A robot's head, about 10 kg with its load, hangs in front of the slider that carries it and reaches both above and below it, and this part connects the two. The slider's plate offers a front face 84 mm wide and 16 high, with M5 threads at mid-height at 0 and ±21 mm and 5 mm pins at ±34; taking that row as datum, the head's back plate, also 84 wide, has holes for M6 screws at ±33, 43 and 71 mm below, and a hole and slot for 5 mm pins at ±15, 54 below. The arm's side slides past 2 mm behind the slider plate's front face, an end-stop hit bends the connection with up to 60 N m, and 200 are built a year.

Both neighbours present flat faces, so a flat plate does it: 6061-T6, 84 × 99 × 10 mm, milled and anodised. It lies wholly in front of the slider plate's face and so keeps the 2 mm gap to the moving arm. No screw or pin may come out at the back.

The weakest section runs through the top row's counterbores and pin holes, which leave a section modulus of about 770 mm³. At 60 N m that is 78 MPa, well inside the alloy.

The top row is counterbored for three M5 screws, with 4.5 mm of metal under their heads, because the head's plate closes over them. The four M6 holes are threaded, so the head can be hung from the front. They run right through, as do the lower pin holes, so lengths matter: the head's plate has 3.5 mm under the screws' heads, and M6 × 12 screws end 1.5 mm inside the back, where 16 mm ones would stand out 2.5 mm and hit the arm. The pins are pressed in 9 mm deep.

For location, the top has a round hole and a slot that slip over the slider's pins. The lower pair of holes is reamed 0.02 mm under size to hold pins for the head.

CAD program (FreeCAD, mm):

```python
"""Apron. z = 0 lies 16 mm above the top row of holes; the head's plate bears on y = 0, the slider's plate on y = 10."""

import FreeCAD as App
import Part
from FreeCAD import Vector

YP = Vector(0, 1, 0)
YN = Vector(0, -1, 0)
CLEAR = {3: 3.4, 4: 4.5, 5: 5.5, 6: 6.6}
COUNTERBORE = {3: 6, 4: 8, 5: 10, 6: 11}
PIN_GRIP = 0.02
PIN_PLAY, PIN_SLOT = 0.02, 1  # the piece that slips over a pair of pins has one round hole and one slot
PAD_TOP = 96
ARM_Z = 130
HEAD_Z = 250
HEAD_W, PLATE_T, BACK_PLATE_Z, APRON_BOLT_X, APRON_BOLT_Z = 84, 10, (-107, 155), 33, (-59, -87)
APRON_DOWEL = (15, -70)
SLIDER_PLATE_T = 16
SLIDER_PLATE_SCREWS, SLIDER_PLATE_DOWELS = (-21, 0, 21), (-34, 34)
SLIDER_PLATE_Z = ARM_Z + PAD_TOP - HEAD_Z


def on_y(y, points):
    return [Vector(x, y, z) for x, z in points]


def bore(shape, way, points, d, depth, lead=0):
    """Holes into a face that looks along way, with a lead-in chamfer."""
    for p in points:
        shape = shape.cut(Part.makeCylinder(d / 2, depth, p, -way))
        if lead:
            shape = shape.cut(Part.makeCone(d / 2 + lead, d / 2, lead, p, -way))
    return shape


def dowelled(shape, way, points, d, depth):
    """Reamed holes; the drill goes a millimetre deeper than the reamer, and here both go right through."""
    shape = bore(shape, way, points, round(d - 0.2, 1), depth + 1)
    return bore(shape, way, points, d, depth, 0.3)


def tight(d):
    """The reamer for a hole into which a pin is pressed."""
    return round(d - PIN_GRIP, 2)


def easy(d):
    """The reamer for a hole that slips over a pin."""
    return round(d + PIN_PLAY, 2)


def pin_slot(way, points, d):
    """The second pin's slot, in line with the first pin, as a face that looks along way."""
    first, second = points
    along = (second - first).normalize()
    r = easy(d) / 2
    side = way.cross(along) * r
    end = along * r
    a = second - along * (PIN_SLOT / 2)
    b = second + along * (PIN_SLOT / 2)
    edges = [
        Part.LineSegment(a + side, b + side).toShape(),
        Part.Arc(b + side, b + end, b - side).toShape(),
        Part.LineSegment(b - side, a - side).toShape(),
        Part.Arc(a - side, a - end, a + side).toShape(),
    ]
    return Part.Face(Part.Wire(edges))


def located(shape, way, points, d, depth):
    """A round hole and a slot for a pair of pins, so that an error in their pitch doesn't bind them."""
    shape = dowelled(shape, way, points[:1], easy(d), depth)
    return shape.cut(pin_slot(way, points, d).extrude(way * -depth))


def counterbored(shape, way, points, d, thickness, seat):
    """Clearance holes for cap screws, with seat of metal left under the head."""
    shape = bore(shape, way, points, CLEAR[d], thickness)
    return bore(shape, way, points, COUNTERBORE[d], thickness - seat)


APRON_SCREWS, APRON_PINS = ([(x, SLIDER_PLATE_Z + SLIDER_PLATE_T / 2) for x in row] for row in (SLIDER_PLATE_SCREWS, SLIDER_PLATE_DOWELS))
APRON_BOLTS = [(side * APRON_BOLT_X, z) for side in (-1, 1) for z in APRON_BOLT_Z]
APRON_DOWELS = [(side * APRON_DOWEL[0], APRON_DOWEL[1]) for side in (-1, 1)]

part = Part.makeBox(HEAD_W, PLATE_T, SLIDER_PLATE_Z + SLIDER_PLATE_T - BACK_PLATE_Z[0], Vector(-HEAD_W / 2, 0, BACK_PLATE_Z[0]))
part = counterbored(part, YN, on_y(0, APRON_SCREWS), 5, PLATE_T, 4.5)
part = bore(part, YN, on_y(0, APRON_BOLTS), 6, PLATE_T)
part = bore(part, YN, on_y(0, APRON_DOWELS), tight(5), PLATE_T, 0.3)
part = located(part, YP, on_y(PLATE_T, APRON_PINS), 5, PLATE_T)

result = part
Part.show(result)
```
